The innermost of three nested shafts in a robot's forearm drives the tool's twist. Measure from its gear end; the far end is at 1,405 mm.

- Gear: 15 mm bore, 17 mm long, pressed on at the end with a 5 × 5 × 10 key and an M5 end screw.
- Bevel pinion at the far end: 12 mm square bore with corners rounded to 15 mm, its back face at 1,391 mm, drawn up by an M6 screw.
- Four needle bearings without inner rings, for a 15 mm shaft, up to 450 mm apart.
- The tube round it is 21 mm inside.
- 28 N m at the peak; 2,450 rpm.
- Twist at the tool under 0.2°, through a further 55:1.
- 40 a year.

The needles run straight on the shaft, so it has to be hard and round along its length: drawn 42CrMo4 bar, hardened and ground to 15 mm all over. One diameter also lets it slide through all four bearings.

The far 14 mm is squared to 11.95 mm across flats, 0.05 mm under the pinion's nominal bore. The rounded corners centre the pinion, and the step behind the flats is its shoulder. This is the weakest section, at about 85 MPa under 28 N m with the end screw's thread in it.

Over 450 mm a 15 mm bar whirls near 9,000 rpm, well above 2,450. At the peak it winds up 5.5°, which the 55:1 beyond it makes 0.1° at the tool.

Both ends are tapped, M5 and M6, for the end screws.

The part in build123d (millimetres):

```python
"""T shaft, along z: its gear end is up, at z = -169, and its far end at z = -1574.1."""

from collections import namedtuple
from build123d import *

FORE = 1590
PITCH = {3: 0.5, 4: 0.7, 5: 0.8, 6: 1, 8: 1.25, 10: 1.5, 12: 1.75, 16: 2, 20: 2.5}
DOWN = (Align.CENTER, Align.CENTER, Align.MAX)
FACING = {"+Z": Rot(), "-Z": Rot(180, 0, 0), "+Y": Rot(-90, 0, 0), "-Y": Rot(90, 0, 0), "+X": Rot(0, 90, 0), "-X": Rot(0, -90, 0)}


def on(way, x=0, y=0, z=0):
    """A place on a face that looks that way."""
    return Pos(x, y, z) * FACING[way]


def circle_of(place, diameter, count, first=0):
    return [place * Rot(0, 0, first + 360 * k / count) * Pos(diameter / 2, 0, 0) for k in range(count)]


def drilled(places, d, depth):
    with Locations(*places):
        Cylinder(d / 2, depth, align=DOWN, mode=Mode.SUBTRACT)


def tapped(places, d, depth, through=False):
    """Threads at their major diameter; a blind one has its core drilled three pitches further."""
    drilled(places, d, depth)
    if not through:
        drilled(places, round(d - PITCH[d], 1), depth + 3 * PITCH[d])


def outline(points, plane=Plane.XY):
    """A sketch through corners (u, v) or, where they are rounded, (u, v, radius)."""
    with BuildSketch() as sketch:
        with BuildLine():
            Polyline(*[p[:2] for p in points], close=True)
        make_face()
        for u, v, radius in (p for p in points if len(p) > 2):
            fillet(sketch.vertices().sort_by_distance((u, v, 0))[0], radius)
    return plane * sketch.sketch


def turned(profile, place=Location()):
    """A round solid from its half section, (radius, z) or (radius, z, corner radius)."""
    with BuildPart() as solid:
        revolve(outline(profile, Plane.XZ), Axis.Z)
    return place * solid.part


def ring(inner, outer, z0, z1):
    return [(inner / 2, z0), (outer / 2, z0), (outer / 2, z1), (inner / 2, z1)]


Key = namedtuple("Key", "width height length sunk room")  # sunk in the shaft, room in the hub
KEY = Key(5, 5, 10, 3, 2.3)
LOW_KEY = Key(8, 5, 18, 3.1, 2)  # DIN 6885-3: the largest that the walls of the forearm's tubes take; their hubs are shrunk on
SQUARES = {15: 12, 20: 17, 30: 27}
FLATS = {d: across - 0.05 for d, across in SQUARES.items()}  # as the made shafts are ground; the round corners centre the bevel, and its screw clamps it
END_SCREWS, END_THREADS = {15: 6, 20: 8}, {5: 11.5, 6: 14.5, 8: 19, 10: 25}  # by the shaft; and how deep they are tapped
TIGHT = 0.01
BEARINGS = {"6005": (25, 47, 12), "6009": (45, 75, 16), "6302": (15, 42, 13), "6306": (30, 72, 19), "6910": (50, 72, 12)}
NEEDLES = {"HK1516": (15, 21, 16), "HK3020": (30, 37, 20)}  # sealed on both sides, greased for life


def slot(length, width):
    with BuildSketch() as sketch:
        SlotOverall(length, width)
    return sketch.sketch


def key_at(place, d, z, key):
    """Where a key lies on a shaft of diameter d: the floor of its seat."""
    return place * on("+X", d / 2 - key.sunk, 0, z)


def key_outline(key):
    return slot(key.length + 0.2, key.width - 0.02)  # P9


def key_seat(d, z, key):
    extrude(key_at(Location(), d, z, key) * key_outline(key), 2 * key.sunk, mode=Mode.SUBTRACT)


def squared(d, z0, z1):
    """Four flats on a shaft of diameter d."""
    with Locations(*circle_of(Pos(0, 0, z0), FLATS[d], 4)):
        Box(d, d, z1 - z0, align=(Align.MIN, Align.CENTER, Align.MIN), mode=Mode.SUBTRACT)


Grub = namedtuple("Grub", "d length z")  # a set screw, square to the key
Motor = namedtuple("Motor", "side pilot circle screw shaft reach stator brake length")
SMALL = Motor(130, 110, 145, 8, 22, 75, 150, 200, 245)
Bevel = namedtuple("Bevel", "teeth radius mate bore hub toe back grub", defaults=(None,))  # mate: the other wheel's pitch radius; toe, back: its two faces, from the apex
END_GAP = 0.5  # a shaft ends so far inside its bevel, so that the end screw draws the bevel against the shaft's shoulder
Gear = namedtuple("Gear", "module teeth bore width key over hub grub cap", defaults=(None, None, None))  # over: the bore's, negative where it is shrunk on; hub: its diameter, and the length over all
Cap = namedtuple("Cap", "bore lip recess", defaults=(None,))  # a wheel on a tube: its lip stops on the tube's end, and it grips only beyond the needle bearing in there; recess: across and deep
CAP_GRIP = 22


def gear_length(g):
    return g.hub[1] if g.hub else g.width


MOTOR_DECK_Z = -145
CASING_END_Z = -335
SHAFT_DS = {"R": 45, "B": 30, "T": 15}
WHEELS = {"R": Gear(2, 50, SHAFT_DS["R"], 16, LOW_KEY, -0.04, (60, 90), cap=Cap(41.5, 34)), "B": Gear(2, 50, SHAFT_DS["B"], 16, LOW_KEY, -0.03, (40, 50), cap=Cap(20, 10, (33, 5.95))),
          "T": Gear(2, 50, SHAFT_DS["T"], 16, KEY, -0.02, (32, 17))}
WHEEL_STEP = 18
WHEEL_ZS = {axis: MOTOR_DECK_Z - SMALL.reach - 1 + k * WHEEL_STEP for k, axis in enumerate(WHEELS)}
BELL_Z = -1320
SPIGOT_Z = CASING_END_Z + 6
ROOT_SEAL_W = 8
ROOT_FLOAT = 1
ROOT_SEAL_Z = SPIGOT_Z - 1 - ROOT_SEAL_W
ROOT_BEARING_Z = ROOT_SEAL_Z - ROOT_FLOAT - BEARINGS["6009"][2]
Shaft = namedtuple("Shaft", "low bore needle bevel steadies")
B_BEVELS = (Bevel(24, 30, 40, 30, 46, 31, 58, Grub(6, 8, 51)), Bevel(32, 40, 30, 20, 36, 23.25, 47))  # module 2.5
T_BEVELS = (Bevel(18, 18, 22, 15, 26, 15.4, 30), Bevel(22, 22, 18, 15, 26, 12.6, 30))
THRUST_PARTS = {"Thrust race": (15.2, 28, 2.75), "Thrust cage": (15.1, 28, 2), "Thrust washer": (15.1, 28, 1)}  # LS, AXK and AS 1528
THRUST_H = sum(size[2] for size in THRUST_PARTS.values())
SHAFTS = {"R": Shaft(BELL_Z - 60, 36, "HK3020", None, (-1170, -450)), "B": Shaft(T_BEVELS[0].back + THRUST_H - FORE, NEEDLES["HK1516"][1], "HK1516", B_BEVELS[0], (-1100, -650)),
          "T": Shaft(T_BEVELS[0].toe + END_GAP - FORE, 0, None, T_BEVELS[0], ())}
R_SEATS, R_KEY_Z = (BELL_Z + 55, ROOT_BEARING_Z), BELL_Z - 8  # between these the R tube stays as drawn; the other two are ground all along


def wheel_place(axis):
    """Teeth up, hub down."""
    return on("-Z", z=WHEEL_ZS[axis] + WHEELS[axis].width)


def shaft_top(axis):
    return wheel_place(axis).position.Z - (WHEELS[axis].cap.lip if WHEELS[axis].cap else 0)


def shaft_keys(axis):
    wheel = WHEELS[axis]
    return [wheel_place(axis).position.Z - (gear_length(wheel) - CAP_GRIP / 2 if wheel.cap else wheel.width / 2), *[R_KEY_Z] * (axis == "R")]


def ground_bores(axis):
    """The lengths of a drawn tube's bore that are ground out for its needle bearings."""
    shaft = SHAFTS[axis]
    _, cup, width = NEEDLES[shaft.needle]
    return [(shaft.low, shaft.steadies[0] + width / 2), (shaft.steadies[-1] - width / 2, shaft_top(axis))] * (shaft.bore < cup)


axis = "T"

shaft, d, top = SHAFTS[axis], SHAFT_DS[axis], shaft_top(axis)
with BuildPart() as piece:
    r = (d + TIGHT) / 2
    add(turned([(shaft.bore / 2, shaft.low), (r - 0.4, shaft.low), (r, shaft.low + 0.4), (r, top - 0.4), (r - 0.4, top), (shaft.bore / 2, top)]))
    if shaft.bevel:
        squared(d, shaft.low, shaft.bevel.back - FORE)
    else:
        add(turned(ring(shaft.bore, d + 1, *R_SEATS)))
    if shaft.needle:
        for z0, z1 in ground_bores(axis):
            drilled([Pos(0, 0, z1)], NEEDLES[shaft.needle][1], z1 - z0)
    else:
        tapped([on("-Z", 0, 0, shaft.low)], END_SCREWS[d], END_THREADS[END_SCREWS[d]])
        tapped([Pos(0, 0, top)], 5, END_THREADS[5])
    for z in shaft_keys(axis):
        key_seat(d, z, WHEELS[axis].key)

result = piece.part
```
